This rod guides one suspension spring of a brush head in sea water, and its upper end stops the head's drop. Below, it screws into an eye with an M6 thread 14 mm deep. It slides 14 mm in two plastic bushes of 8 mm bore, whose outer ends are 67 mm apart. At the end of the drop, the underside of an M6 washer must meet the upper bush 81.1 mm above the eye's top face. Washer and lock nut together are 8.6 mm high. The stop can load the rod with about 900 N in tension. Make 40 a year.

The rod must slide without wearing plastic bushes, and it must not rust where the bushes rub it. Bright 316 bar, ground centreless, gives both.

The sliding part is 7.92 mm in diameter, which leaves 0.08 mm in the bushes. It is exactly 81.1 mm long between its shoulders. The lower shoulder seats on the eye and the washer seats on the upper one, so the stop's position comes from the lathe and not from how far a nut is turned.

Both ends are M6. The lower end is 12 mm long, so it does not bottom in the eye. The upper is 12 mm too, because an ISO 7040 nut can be 8 mm high, which makes 9.6 mm with the washer. That leaves 2.4 mm standing out, of which 0.4 mm is chamfer, so the nylon ring grips over its whole height. An end of 9 mm would stop 0.6 mm short of such a nut's top, and the nut that stops the head could work loose. Undercuts of 4.6 mm let both threads seat fully. They are the weakest sections: 900 N over 16.6 mm² is 54 MPa.

The part in build123d (millimetres):

```python
"""Strut rod, upright along Z. z = 0 is the axis of the pin in the eye below; the eye's top face is at z = 43.1."""

import math
from build123d import *

def polar(centre, radius, angle):
    return centre[0] + radius * math.cos(math.radians(angle)), centre[1] + radius * math.sin(math.radians(angle))


def bearing_to(start, end):
    return math.degrees(math.atan2(end[1] - start[1], end[0] - start[0]))


LEAD_IN = 0.5
HEAD_PIVOT = (170, 100)
HEAD_UP, HEAD_DOWN = 6.7, 8.2  # 20 mm up and 24 mm down at the brush, which follows a bilge of 2.5 m radius
STRUT_PIN = (116, 136)
ROCKER = (116, 203)
TUBE_BELOW = 18
TUBE_ABOVE = 49
STRUT_D = 8


def strut_length(swing):
    """From the eye's pin to the pivot of the bar that carries the bushes, with the head swung down by this angle."""
    return math.dist(polar(HEAD_PIVOT, math.dist(HEAD_PIVOT, STRUT_PIN), bearing_to(HEAD_PIVOT, STRUT_PIN) + swing), ROCKER)


EYE_TOP = round(strut_length(-HEAD_UP) - TUBE_BELOW, 1)  # the eye meets the lower bush with the head up
STRUT_TOP = round(strut_length(HEAD_DOWN) + TUBE_ABOVE, 1)  # the washer meets the upper bush with the head down


def groove(inner_d, outer_d, z, width):
    with BuildSketch(Plane.XY.offset(z)) as ring:
        Circle(outer_d / 2)
        Circle(inner_d / 2, mode=Mode.SUBTRACT)
    extrude(ring.sketch, amount=width, mode=Mode.SUBTRACT)


def stepped(start, outside, inside=0, edge=LEAD_IN):
    """Half the section of a turned piece from z = start: steps of (diameter, z at which it ends), corners chamfered."""
    def stairs(steps):
        return [(d / 2, z) for (d, end), begin in zip(steps, (start, *(e for _, e in steps))) for z in (begin, end)]

    corners = [Vector(p) for p in stairs(outside) + stairs(inside if isinstance(inside, tuple) else ((inside, outside[-1][1]),))[::-1]]
    points = []
    for before, here, after in zip(corners[-1:] + corners, corners, corners[1:] + corners[:1]):
        a, b = here - before, after - here
        if here.X and a.cross(b).Z > 0 and min(a.length, b.length) > 2 * edge - 0.01:
            points += [here - a.normalized() * edge, here + b.normalized() * edge]
        else:
            points.append(here)
    with BuildSketch(Plane.XZ) as section:
        Polygon(*points, align=None)
    return section.sketch


with BuildPart() as rod:
    revolve(stepped(EYE_TOP - 12, ((6, EYE_TOP), (STRUT_D - 0.08, STRUT_TOP), (6, STRUT_TOP + 12)), edge=0.4), Axis.Z)  # the upper thread passes right through washer and lock nut, up to 9.6 high
    for z in (EYE_TOP - 1.5, STRUT_TOP):
        groove(4.6, 7, z, 1.5)

result = rod.part
```
